- Front bearing plate in a robot's head. Two shafts turn in it, driven by one motor, and swing a pair of jaws that grip wafers.
- Datum: the top of the head's base plate, and the head's middle.
- Shafts at y ±40, z 53, in flanged plastic bushes: outside 23, flange 30 x 1.5.
- In front: two meshing gears, 84 over the tips, whose bosses run against the bush flanges. A pinion, 40 over the tips, drives one of them. All teeth begin 2 before the plate.
- Behind: the motor at y 40, z 111, with a spigot of 22 x 2 and four M3 threads on a circle of 28. Its cables come from the front.
- A sheet cover fits over the head: 180 wide and 140 high inside, its bends 1.5 in radius.
- Screws, in the middle of the plate's thickness: two M6x25 from below at y ±75, through the base plate, which is 12 thick; one M4x8 from above at y 0, through the cover, which is 1.5 thick.
- Worst torque at a jaw shaft: 18 N m.
- Clean air near an acid bath.
- 24 a year.

Three axes must keep their distances, 80 between the gears and 58 from pinion to gear, or the teeth bind or gain play. One plate therefore holds both front bushes and the motor.

- **Load:** 18 N m at a pitch radius of 40 mm puts 450 N on the teeth. A plate 15 thick carries that easily, and leaves 4.5 beside the M6 threads in its lower edge.
- **Outline 180 x 140:** it fills the cover and supports it. The upper corners are chamfered by 3 to clear the cover's bends.
- **Bush seats:** sunk 1.55 for a flange of 1.5, so the gears' bosses run with 0.05 to spare.
- **Motor:** a recess of 22 centres it. Its screws come from the front, with their heads sunk 4, because the pinion's teeth pass 2 before the plate.
- **Cables:** they go through a hole of 20 on the side away from the motor.
- **Material and process:** 6061-T6, light on a moving head; milled from plate and anodised.

The part in CadQuery (millimetres):

```python
"""Head gear plate.

Heights are measured from the floor: the top of the base plate, the brief's datum, lies at z 1632.
The plate's front face lies at x -255 and looks toward +x; y 0 is the head's middle.
"""

import math
import cadquery as cq

CLEARANCE = {3: 3.4}
COUNTERBORE = {3: 6.5}
THREAD_PITCH = {4: 0.7, 6: 1}


def mid(ends):
    return (ends[0] + ends[1]) / 2


def thread_depth(d, length):
    return length + math.ceil(3.5 * THREAD_PITCH[d])


STEEL = 1.5
CARRY_Z = 1285
MAST_TOP = 1620
JAW_MOTOR_SPIGOT = 22
JAW_Y = 40
JAW_DROP = 400
JAW_Z = CARRY_Z + JAW_DROP
JAW_BUSH_D = 23
JAW_BUSH_FLANGE = (30, 1.5)
HEAD_W, HEAD_PLATE_Z = 180, (MAST_TOP + 12, 1772)
GEAR_PLATE_X = (-270, -255)
MODULE = 2
GEAR_TEETH = 40
PINION_TEETH = 18
JAW_MOTOR_Z = JAW_Z + MODULE * (GEAR_TEETH + PINION_TEETH) / 2
JAW_LEADS_Y = -56

bottom = cq.Workplane("XY", origin=(mid(GEAR_PLATE_X), 0, HEAD_PLATE_Z[0]))
top = cq.Workplane("XY", origin=(mid(GEAR_PLATE_X), 0, HEAD_PLATE_Z[1]))
rear = cq.Workplane("YZ", origin=(GEAR_PLATE_X[0], 0, 0))
front = cq.Workplane("YZ", origin=(GEAR_PLATE_X[1], 0, 0))
motor = cq.Workplane("YZ", origin=(GEAR_PLATE_X[1], JAW_Y, JAW_MOTOR_Z))

plate = (
    bottom.box(
        GEAR_PLATE_X[1] - GEAR_PLATE_X[0],
        HEAD_W,
        HEAD_PLATE_Z[1] - HEAD_PLATE_Z[0],
        centered=(True, True, False),
    )
    .edges("|X and >Z")
    .chamfer(3)
)

# Flanged bushes
plate = (
    plate.copyWorkplane(front)
    .pushPoints([(JAW_Y, JAW_Z), (-JAW_Y, JAW_Z)])
    .cboreHole(JAW_BUSH_D, JAW_BUSH_FLANGE[0] + 1, JAW_BUSH_FLANGE[1] + 0.05)
)

# Threads at the major diameter, for the head plate and head cover screws
plate = (
    plate.copyWorkplane(bottom)
    .pushPoints([(0, -75), (0, 75)])
    .circle(6 / 2)
    .cutBlind(MAST_TOP + thread_depth(6, 25) - HEAD_PLATE_Z[0])
    .copyWorkplane(top)
    .pushPoints([(0, 0)])
    .hole(4, thread_depth(4, 8) - STEEL)
)

plate = (
    plate.copyWorkplane(rear)
    .pushPoints([(JAW_Y, JAW_MOTOR_Z)])
    .circle(JAW_MOTOR_SPIGOT / 2)
    .cutBlind(3)
    .copyWorkplane(front)
    .pushPoints([(JAW_Y, JAW_MOTOR_Z)])
    .hole(16)  # for the motor's shaft
    .copyWorkplane(front)
    .pushPoints([(JAW_LEADS_Y, JAW_MOTOR_Z)])
    .hole(20)  # and for its cables
    .copyWorkplane(motor)
    .polarArray(28 / 2, 45, 360, 4)
    .cboreHole(CLEARANCE[3], COUNTERBORE[3], 4)
)

result = plate
```
